A soldering iron stands upright in a benchtop machine, and this part carries it from a moving seat behind it. The iron's grip has a neck 18 mm across and 17 long between two larger shoulders. A separate cap closes round the front half of the neck with two M5 screws, 26 apart and level with the neck's middle. The seat has a channel 24.1 wide that starts 34 mm behind the iron's axis, with two M5 threads at 41 and 55 mm. The iron's distance from the seat must be adjustable by about 5 mm either way. The iron weighs 0.2 kg, but a wrongly set stop could push up on it with 105 N. We need 300 a year.

The neck is 17 mm long, so the arm is 16 thick and slips between the shoulders. It is milled from 6061 plate in one outline and anodised.

The shank is 24 wide and is kept straight by the 24.1 channel. One slot, 31 x 5.5, takes both seat screws, whose threads span 19 mm, so the arm slides 6 mm either way.

At the front it widens to 38 for the clamp screws. The face stops 0.5 mm short of the iron's axis, so the cap can pull tight on the neck. M5 threads 12 deep leave 1.5 mm of wall beside the bore.

With the arm slid fully forward, 105 N acts at 47 mm from the front seat screw, and the slotted section of 18.5 x 16 sees 4,935 / 789 = 6.3 MPa. The 4.5 mm fillets ease the step from shank to jaw.

The part in build123d (millimetres):

```python
"""Iron arm."""

from build123d import *

COLUMN_Y = -103
BLOCK_H = 16
IRON_Y = -191
CARRIAGE_Y = COLUMN_Y - BLOCK_H
CARRIAGE_T = 10
ARM_SCREWS = (-21, -7)
SEAT_Y = CARRIAGE_Y - CARRIAGE_T
ARM_T = 16
ARM_W = 24
ARM_L = 69
ARM_SLOT_L = 31
CLAMP_W = 38
CLAMP_BACK = 19
CLAMP_GAP = 1
CLAMP_SCREWS = (-13, 13)
GRIP_D = 18
PITCH = {3: 0.5, 4: 0.7, 5: 0.8, 6: 1, 8: 1.25}
CLEAR = {3: 3.4, 4: 4.5, 5: 5.5, 6: 6.6, 8: 8.4}
UP = (0, 0, 1)
RIGHT = (1, 0, 0)
BACK = (0, 1, 0)
CUT, ON_BASE = Mode.SUBTRACT, (Align.CENTER, Align.CENTER, Align.MIN)


def at(x, y, z, way=UP, x_dir=None):
    """A place whose z axis points along way."""
    return Location(Plane((x, y, z), x_dir=x_dir or (BACK if abs(Vector(way).X) > 0.9 else RIGHT), z_dir=way))


def rods(points, way, d, length, mode=Mode.ADD):
    with Locations(*[at(*p, way) for p in points]):
        Cylinder(d / 2, length, align=ON_BASE, mode=mode)


def drilled(points, way, d, depth, lead_in=0):
    rods(points, way, d, depth, CUT)
    if lead_in:
        with Locations(*[at(*p, way) for p in points]):
            Cone(d / 2 + lead_in, d / 2, lead_in, align=ON_BASE, mode=CUT)


def tapped(points, way, size, depth, spare=3):
    """Blind threads, with the tapping drill some spare pitches deeper."""
    drilled(points, way, size, depth)
    drilled(points, way, round(size - PITCH[size], 1), depth + spare * PITCH[size])


def corner(sketch, x, y):
    return sketch.vertices().sort_by_distance((x, y, 0))[0]


jaw, shank = CLAMP_W / 2, ARM_W / 2
with BuildPart() as arm:
    with BuildSketch() as outline:
        Polygon((-jaw, CLAMP_GAP / 2), (jaw, CLAMP_GAP / 2), (jaw, CLAMP_BACK), (shank, CLAMP_BACK), (shank, ARM_L),
                (-shank, ARM_L), (-shank, CLAMP_BACK), (-jaw, CLAMP_BACK), align=None)
        fillet([corner(outline, x, CLAMP_BACK) for x in (-shank, shank)], 4.5)
        Circle(GRIP_D / 2, mode=CUT)
        with Locations((0, SEAT_Y + sum(ARM_SCREWS) / 2 - IRON_Y)):
            SlotOverall(ARM_SLOT_L, CLEAR[5], rotation=90, mode=CUT)
    extrude(amount=ARM_T)
    tapped([(x, CLAMP_GAP / 2, ARM_T / 2) for x in CLAMP_SCREWS], BACK, 5, 12)

result = arm.part
```
